This beam ties two 40 x 40 mm uprights together along the length of a laboratory cabinet, with 840 mm clear between them; one design has to serve at top and bottom on both sides, 80 a year. At each end two M5 screws come through the upright, 20 mm apart and 10 mm off the beam's centreline, and reach 16.5 mm into it. A deck, equipment plates, a floor sheet and folded panels are fixed to its upper and lower faces with M5 screws, on lines 10 mm to either side of the centreline, at places that differ between top and bottom. The worst load is about 300 N near the middle, from a centrifuge on the deck. The fixings must also carry the protective earth.

Fixings on two lines, at places that change with the beam's position, call for slots rather than holes. I take 40 x 40 slotted profile in 6063, with two 6 mm slots in every face, 10 mm to either side of the middle. Slot nuts then go wherever a plate or panel needs them, and one rail fits all four places.

The work left is a saw cut to 840 mm and four threads. The profile's corner cores are 4.2 mm, the tapping size of M5, so they need no drilling. I tap two at each end, the pair on one side of the centreline, 18 mm deep for screws that reach 16.5. The ends are cut square, because they set the frame's angles.

The metal stays bare, so that serrated slot nuts make contact for the earth.

The part in build123d (millimetres):

```python
"""Long rail, drawn standing on one end: its length runs up z. The side with the tapped cores, -y, faces down in the bottom rails and up in the top ones."""

from functools import cache
from build123d import *

def grid(a, b, centre=(0, 0)):
    return [(centre[0] + i * a, centre[1] + k * b) for i, k in ((-1, -1), (1, -1), (1, 1), (-1, 1))]


SIDES = (-1, 1)
Z = Vector(0, 0, 1)
PROFILE, SLOT_OFF, SLOT_W, SLOT_LIP, SLOT_ROOM, SLOT_DEPTH, CORE_D = 40, 10, 6, 1.8, 12, 6, 4.2  # 40 x 40 profile, slot 6
VOID_L, VOID_W, CORE_TAP = 25, 11, 18
FRAME_L = 920
LONG_RAIL = FRAME_L - 2 * PROFILE


def facing(points, out):
    return [Plane(p, z_dir=out).location for p in points]


def top(points, z):
    """Places on a face that looks up; under() does the same for a face that looks down."""
    return facing([(x, y, z) for x, y in points], Z)


def under(points, z):
    return facing([(x, y, z) for x, y in points], -Z)


def drill(places, d, depth):
    with Locations(*places):
        Cylinder(d / 2, depth, align=(Align.CENTER, Align.CENTER, Align.MAX), mode=Mode.SUBTRACT)


def slot_outline(off):
    """One T slot in the face y = PROFILE / 2."""
    face, neck, room = PROFILE / 2, SLOT_W / 2, SLOT_ROOM / 2
    half = [(neck, face), (neck, face - SLOT_LIP), (room, face - SLOT_LIP), (room, face - SLOT_LIP - 1), (room - (SLOT_DEPTH - SLOT_LIP - 1), face - SLOT_DEPTH)]
    return [(off - x, y) for x, y in half] + [(off + x, y) for x, y in half[::-1]]


@cache
def profile_section():
    with BuildSketch() as section:
        RectangleRounded(PROFILE, PROFILE, 1)
        for s in SIDES:
            with PolarLocations(0, 4):
                Polygon(*slot_outline(s * SLOT_OFF), align=None, mode=Mode.SUBTRACT)
        with Locations(*grid(SLOT_OFF, SLOT_OFF)):
            Circle(CORE_D / 2, mode=Mode.SUBTRACT)
        with PolarLocations(0, 2, 0, 180):
            Rectangle(VOID_L, VOID_W, mode=Mode.SUBTRACT)
    return section.sketch


TAPPED_CORES = [(s * SLOT_OFF, -SLOT_OFF) for s in SIDES]
length = LONG_RAIL

with BuildPart() as p:
    extrude(profile_section(), length)
    drill(top(TAPPED_CORES, length) + under(TAPPED_CORES, 0), 5, CORE_TAP)

result = p.part
```
